This is the upright at the back of each side frame of a bench stand. It carries one rear corner of the bench, and the separate rear frame is attached to it when the customer builds the stand with hand tools.

Heights are from the bottom of the side frame, which is 555 mm high overall. At top and bottom the leg meets horizontal 30 mm square steel tubes, 1.5 mm thick, that end flush with its rear face. The rear frame has a 30 mm square upright that lies against the leg's inward face over its whole height. Two M8 bolts come out of that upright at 100 and 455 mm, on the leg's centreline, and reach 16.4 mm into it. There is no access from the leg's outer side.

The corner load is at most 530 N. A 100 N push at work-surface height, front to back, may fall on one side frame alone. The stand is used indoors and wiped with water. We need 2,000 a year, half for the left and half for the right; one part for both would be welcome.

One part can serve both sides, because the bolts lie 100 mm from either end of a 555 mm leg. Turned end for end, it presents the same two threads to the other side's rear frame.

It is 30 x 1.5 mm square steel tube like the rails it meets, sawn at 45 degrees at both ends, welded and powder-coated. The mitres close the corners and keep the faces flush.

The loads are light for this section. The corner load gives 530 / 171 = 3 MPa. If one side frame takes the whole push, each of its two legs bends under 50 N: 50 x 525 / 2 / 1,548 = 8 MPa.

The bolts need more thread than a 1.5 mm wall offers, and nobody can hold a nut inside a closed tube. So the inward face has two 11.2 mm holes for M8 rivet nuts, set after coating. A 0.8 mm countersink sinks their heads, and the upright lies flat on the leg.

The model, in OpenSCAD:

```openscad
// Rear leg, lying along x, with its inward face at +z and its rear face at -y.
// x = 0 is the bottom of the side frame for a left leg, and the top for a right one.

$fn = 96;

TUBE = 30;  // square tube
WALL = 1.5;
TUBE_R = 1.5;
HALF = TUBE / 2;
RIVET_NUT = 11.2;  // M8; 0.2 over the nominal hole, for the powder coat; the nut swells to fill it
RIVET_NUT_HEAD = 0.8;
STAND_H = 555;
BOLT_END = 100;
UPRIGHT_BOLTS = [BOLT_END, STAND_H - BOLT_END];
eps = 0.01;

module tube_profile() {
    difference() {
        offset(r = TUBE_R) square(TUBE - 2 * TUBE_R, center = true);
        square(TUBE - 2 * WALL, center = true);
    }
}

// Countersunk hole for a rivet nut, down from z = 0
module rivet_nut_hole() {
    r = RIVET_NUT / 2;
    rotate_extrude()
        polygon([
            [0, -2 * WALL],
            [r, -2 * WALL],
            [r, -RIVET_NUT_HEAD],
            [r + RIVET_NUT_HEAD + eps, eps],
            [0, eps]
        ]);
}

// nuts: x of countersunk rivet nuts in the +z face
module tube(start, end, mitres = [0, 0], nuts = []) {
    difference() {
        intersection() {
            translate([start - TUBE, 0, 0])
                rotate([90, 0, 90])
                    linear_extrude(end - start + 2 * TUBE) tube_profile();
            // mitred ends
            linear_extrude(2 * TUBE, center = true)
                polygon([
                    [start - TUBE * tan(mitres[0]), -TUBE],
                    [end - TUBE * tan(mitres[1]), -TUBE],
                    [end + TUBE * tan(mitres[1]), TUBE],
                    [start + TUBE * tan(mitres[0]), TUBE]
                ]);
        }
        for (x = nuts)
            translate([x, 0, HALF]) rivet_nut_hole();
    }
}

tube(HALF, STAND_H - HALF, [45, -45], UPRIGHT_BOLTS);
```
